If a vertical arm overruns, something on it has to meet the buffers on its carriage. Two of these parts sit on the arm's back, one for each end of the stroke. Datum: the arm's back face is y = 0, and x = 0 is midway between the buffers. The buffers are polyurethane, 20 mm in diameter and 30 long. They stand side by side at x = ±12 with their axes at y = 15.35, and are struck along z. The arm's wall is 8 mm of soft aluminium extrusion with M4 threads at x = ±8. A fixed beam passes at y = 28, and a switch on the carriage at x = 24. At full speed a pair of buffers takes about 22 J, which should happen only in a fault. Make 400 a year.

A solid block does this with the least work: 6061 flat bar, sawn to length, milled to size with four edges rounded to 2 mm, and counterbored. At 44 mm wide it spans both buffers, whose outer edges lie 22 mm from the middle, and passes the switch with 2 mm to spare. It stands 23 mm off the arm, well past the buffers' axes though 2.35 mm short of their far edges, and still passes the fixed beam with 5 mm to spare.

Two M4 screws hold it. Their heads sink 5 mm, which leaves 18 mm under the head, so a stock 25 mm screw gets 7 mm of thread in the 8 mm wall.

The block is 16 mm high, with the screws at mid height. Either long side can therefore take the blow, and one part serves both ends of the stroke.

The weak spot is prying: the buffers push 15 mm off the wall and the base reaches only 8 mm either side of the screws. The full-speed stop has to be tested, and the screws checked after any such hit. Black anodised.

The part in CadQuery (millimetres):

```python
"""Product striker.

Drawn lying on its back: z = 0 is the face on the arm, and z is the brief's y. x is the brief's x.
y runs along the arm, the brief's z, with y = 0 at mid height.
"""

import cadquery as cq

BOTH = (-1, 1)
CLEAR = {3: 3.4, 4: 4.5, 5: 5.5, 6: 6.6, 8: 9, 10: 11, 12: 13.5}
HEAD = {3: 5.5, 4: 7, 5: 8.5, 6: 10, 8: 13, 10: 16, 12: 18}
GUIDE_HEIGHT = 24
ANCHOR_L = 16
ANCHOR_H = 18
ANCHOR_HOLE = 8
PRODUCT_TUBE = 40
BACK_T = 8
STRIKER_Y = 11
STRIKER_W = 44
RAM_Y = -92
SLIDE_T = 8


def back_y(tube):
    """The inner face of the arm's back wall, measured like STRIKER_Y from the machine's origin, not the brief's."""
    return RAM_Y + tube + SLIDE_T + GUIDE_HEIGHT


reach = STRIKER_Y - back_y(PRODUCT_TUBE) - BACK_T
striker = (
    cq.Workplane("XY")
    .rect(STRIKER_W, ANCHOR_L)
    .extrude(reach)
    .edges("|Z")
    .fillet(2)
    .faces(">Z")
    .workplane(origin=(0, 0, reach))
    .pushPoints([(k * ANCHOR_HOLE, 0) for k in BOTH])
    .cboreHole(CLEAR[4], HEAD[4] + 0.8, reach - ANCHOR_H)
)

result = striker
```
